- The face of a talking bust, and the screen for a picture projected from behind. 20 needed a year.
- Datum: the plane of its rim, at the chin; v runs up the face, h forward.
- The head shell behind it has a rim 263 mm long and 154 mm wide. A lip on it, 4 mm high, reaches into the mask.
- Four M2.5 screws enter from the sides, at v = 130 and 239, h = 5.
- A camera 13 mm wide sits under the chin, up to h = 6, and looks out past the rim.
- Life-size human features with no openings; the picture supplies eyes and lips.
- The picture must show evenly from outside, in room light.
- Visitors touch it. A small projector warms the air behind it.

The face has to pass light, scatter it evenly and survive hands. Clear PETG is tough and forms easily. Projection paint sprayed on the inside makes the screen, where nobody can scratch it.

The sheet is vacuum-formed over a raised tool to a mean wall of 1.2 mm. The tool is finely blasted, not polished, so that no air is trapped under the sheet; the matt inside also holds the paint. A raised tool keeps nose and brow thickest, and those are touched first. The form is an egg cut off just before its widest section, so it opens toward the rim and leaves the tool. Eye hollows, lips and brows are shallow, because the picture draws them.

The edge is trimmed 0.5 mm forward of the rim's plane, which leaves a fine, even joint. Four 2.9 mm holes take the side screws. Under the chin a notch 14 mm wide reaches 6.5 mm forward and gives the camera 0.5 mm of play at its sides and front.

The model, in build123d:

```python
"""Mask."""

import functools
import math
from build123d import *

CLEAR = {2.2: 2.5, 2.5: 2.9, 3: 3.4, 3.5: 4.0, 4: 4.5, 5: 5.5}  # clearance holes
MASK_LONG = 263
MASK_WALL = 1.2
SEAM = 0.5
FACE_STEP = 30  # one row every 30 from the chin: half width at the rim, half width of the head behind it (not used here), depth of the face
FACE = [(66, 80, 72), (69, 79, 71), (72, 77, 70), (73, 75, 71), (74, 75, 75), (77, 77, 81), (81, 80, 85), (82, 81, 87), (81, 80, 88), (78, 78, 88)]
FACE_FULL, FACE_SET_BACK = 2.15, 7
FACE_MARKS = [  # x, v, length, width, slant, height
    (0, 77, 14, 13, 90, 10),  # tip of the nose
    (0, 98, 24, 11, 90, 6.5),  # its bridge
    (11, 73, 10, 9, 0, 3),  # its wing
    (33, 118, 22, 14, 8, -4.5),  # eye hollow
    (28, 140, 30, 12, 0, 1.2),  # brow
    (44, 90, 20, 20, 0, 2),  # cheek
    (0, 42, 28, 18, 0, 1.5),  # mouth
    (0, 16, 20, 14, 0, 2),  # chin
]
MASK_SCREW_V, MASK_SCREW_H = (130, 239), 5
CAMERA_W = 13
CAMERA_FRONT = 6
CHIN_NOTCH_PLAY, CHIN_NOTCH_R, CHIN_NOTCH_DEEP = 0.5, 1, 5  # the notch for it in the underside of the mask's rim
DOWN = (Align.CENTER, Align.CENTER, Align.MAX)
SIDES = (1, -1)


def sin(degrees):
    return math.sin(math.radians(degrees))


def cos(degrees):
    return math.cos(math.radians(degrees))


def facing(at, way):
    """A place whose z points that way."""
    return Location(Plane(at, z_dir=way))


def fair(rows, at):
    """The fair curve that the rows control, at a row number."""
    k = math.floor(at)
    t, u = at - k, 1 - (at - k)
    near = [rows[min(max(k + i, 0), len(rows) - 1)] for i in (-1, 0, 1, 2)]
    return [(u ** 3 * a + (4 - 6 * t * t + 3 * t ** 3) * b + (4 - 6 * u * u + 3 * u ** 3) * c + t ** 3 * d) / 6 for a, b, c, d in zip(*near)]


def ease(value, start, end):
    """Runs softly from 0 at start to 1 at end."""
    t = min(max((value - start) / (end - start), 0), 1)
    return t ** 3 * (10 + t * (6 * t - 15))


def oval(offsets, radii, full):
    """How far a point lies outside an oval body; full is 2 for an ellipse, more for a fuller one."""
    size = sum(abs(o / r) ** full for o, r in zip(offsets, radii)) ** (1 / full) + 1e-9
    return (size - 1) / (math.hypot(*(abs(o / r / size) ** (full - 1) / r for o, r in zip(offsets, radii))) + 1e-9)


def relief(marks, x, z):
    """The height of the swellings and hollows at a place; those off the middle come in pairs."""
    return sum(high * math.exp(-((dx * cos(slant) + (z - z0) * sin(slant)) / long) ** 2 - (((z - z0) * cos(slant) - dx * sin(slant)) / wide) ** 2)
               for x0, z0, long, wide, slant, high in marks for dx in ((x - x0, -x - x0) if x0 else (x,)))


def mask_form(x, v, h):
    """The face: an egg, cut off just before its widest section, so that it leaves its tool."""
    wide, _, deep = fair(FACE, v / FACE_STEP)
    proud = relief(FACE_MARKS, abs(x), v) * ease(h, 0, 30)
    return oval((x, v - MASK_LONG / 2, h + FACE_SET_BACK - proud), (wide, MASK_LONG / 2, deep), FACE_FULL)


def spot(form, path, inside=0.5, outside=1.5):
    """Where a path leaves a form: the point, and the way that the surface faces there."""
    for _ in range(22):
        middle = (inside + outside) / 2
        inside, outside = (inside, middle) if form(*path(middle)) > 0 else (middle, outside)
    x, y, z = path(inside)
    way = [form(x + a, y + b, z + c) - form(x - a, y - b, z - c) for a, b, c in ((0.01, 0, 0), (0, 0.01, 0), (0, 0, 0.01))]
    return Vector(x, y, z), Vector(*way).normalized()


@functools.cache
def head_line(form, rise, deep, top, half, h=0):
    """A half section of the mask, rise degrees from the rim toward its top, which lies at v = top and h = deep."""
    mid, wide = MASK_LONG / 2, FACE[len(FACE) // 2][0]
    return [spot(form, lambda r: (r * wide * sin(a) * cos(rise), mid + r * ((top - mid) * sin(rise) - mid * cos(a) * cos(rise)), h + r * deep * sin(rise)))
            for a in (180 * i / half for i in range(half + 1))]


def section(line, inset, flat=None):
    """A closed section, inset from the skin; flat is a plane that it is laid into."""
    half = [point - way * inset for point, way in line]
    if flat:
        half = [point.project_to_plane(flat) for point in half]
    points = half[::-1] + [Vector(-p.X, p.Y, p.Z) for p in half[1:-1]]
    return Wire([Edge.make_spline(points, periodic=True, parameters=list(range(len(points) + 1)))])


def skin(lines, inset, first, last):
    return Solid.make_loft([section(lines[0], inset, first), *(section(line, inset) for line in lines[1:-1]), section(lines[-1], inset, last)])


@functools.cache
def dome(form, inset, deep, top, count, half):
    lines = [head_line(form, 89.5 * k / (count - 1), deep, top, half) for k in range(count)]
    (point, way), = head_line(form, 90, deep, top, 1)[:1]
    return skin(lines, inset, Plane.XY, Plane(point - way * inset, z_dir=way))


def mask_body(inset):
    return dome(mask_form, inset, 80, 100, 44, 44)


@functools.cache
def mask_screws():
    return [facing(*spot(mask_form, lambda r: (side * r, v, MASK_SCREW_H), 0, 100)) for v in MASK_SCREW_V for side in SIDES]


outside, inside = mask_body(0), mask_body(MASK_WALL)
with BuildPart() as mask:
    add(outside)
    add(inside, mode=Mode.SUBTRACT)
    with Locations((0, MASK_LONG / 2, SEAM)):
        Box(MASK_LONG, 2 * MASK_LONG, 2 * SEAM, align=DOWN, mode=Mode.SUBTRACT)
    with Locations(*mask_screws()):
        Cylinder(CLEAR[2.5] / 2, 8, mode=Mode.SUBTRACT)
    with BuildSketch(Plane.XZ):  # notch for the camera, under the chin
        RectangleRounded(CAMERA_W + 2 * CHIN_NOTCH_PLAY, 2 * (CAMERA_FRONT + CHIN_NOTCH_PLAY), CHIN_NOTCH_R)
    extrude(amount=-CHIN_NOTCH_DEEP, mode=Mode.SUBTRACT)

result = mask.part
```
